Under the pan of an analytical balance, this plate catches spills and leads static charge away. Coordinates (x right, y rearward) start at the pan's axis.
- It lies on a plastic deck 2.5 mm thick, between walls at x = ±87, y = −79.2 and y = 75.7 mm. Post pads fill the rear corners beyond x = ±74.5 and y = 58. The side walls stand 0.6 mm above the deck.
- A collar, 23.9 mm across, rises at the centre.
- Plugs with 10 mm heads sit on the deck at (±26, −42.5) and must come out with the plate in place.
- A snap plug at (−64, −53), body 9.9 mm, head 13 mm, holds plate and deck together; it grips 3.2 mm at most.
- M3 threads at (±65.5, −74); the right one is earthed.
- A loose ring stands on the plate and can pass on 20 N.
- Wiped with water or 70% ethanol.
- 3,000 a year.

Water, ethanol and static decide the material: stainless steel resists the first two and conducts the third to the earthed screw. The plate is flat, so it is only laser cut and polished.

The deck below carries the 20 N from the ring, so thin sheet will do. The snap plug sets the upper limit: 3.2 − 2.5 leaves 0.7 mm. I chose 0.61 mm, which also brings the surface level with the side walls, so a cloth meets no step there.

The outline, 173.2 x 154.1 mm, is notched round the post pads and keeps about 0.4 mm from every wall. These edges aren't sealed, so a large spill can creep under them.

The centre hole is 24.6 mm and clears the collar by 0.3 mm. Holes of 11 mm let the two 10 mm plug heads through, while the snap plug's 13 mm head laps its own 11 mm hole by 1 mm. The screws have 3.4 mm holes.

The model, in build123d:

```python
"""Floor plate."""

from build123d import *

CUT = Mode.SUBTRACT
SIDES = (-1, 1)
PAD_X = 74.5
COLLAR_D = 24
GLASS, PLAY = 3, 0.3
FRONT_Y = -84
PANE_Y = 77.3
DOOR_X = 88.7
CROSS_Y = 58
SHEET = 0.61  # stainless floor, ring and pan
FLOOR_CAP_AT, FLOOR_SCREWS = (-64, -53), [(s * 65.5, -74) for s in SIDES]
TRIM_AT = (26, 42.5)
RIB_X = DOOR_X - PLAY  # inner side of the door grooves
TRIMS = [(s * TRIM_AT[0], TRIM_AT[1]) for s in SIDES]
TRIM_PORTS = [(x, -y) for x, y in TRIMS]  # plugged holes under the draft ring, for a hexagon key


def rounded(points):
    """A face from corners (u, v) or (u, v, radius)."""
    with BuildSketch(mode=Mode.PRIVATE) as sketch:
        Polygon(*[p[:2] for p in points], align=None)
        for u, v, r in (p for p in points if len(p) > 2):
            fillet(sketch.vertices().sort_by_distance((u, v, 0))[0], r)
    face = sketch.face()
    return face if face.normal_at().Z > 0 else -face


def mirrored(half):
    return half + [(-p[0], *p[1:]) for p in reversed(half)]


x, pad = RIB_X - 1.8, PAD_X - 0.4
with BuildPart() as floor:
    with BuildSketch():
        add(rounded(mirrored([(x, FRONT_Y + GLASS + 2.2, 1), (x, CROSS_Y - 0.4, 1), (pad, CROSS_Y - 0.4, 0.5), (pad, PANE_Y - 2, 1)])))
        Circle(COLLAR_D / 2 + PLAY, mode=CUT)
        with Locations(FLOOR_CAP_AT, *TRIM_PORTS):
            Circle(5.5, mode=CUT)
        with Locations(FLOOR_SCREWS):
            Circle(1.7, mode=CUT)
    extrude(amount=SHEET)

result = floor.part
```
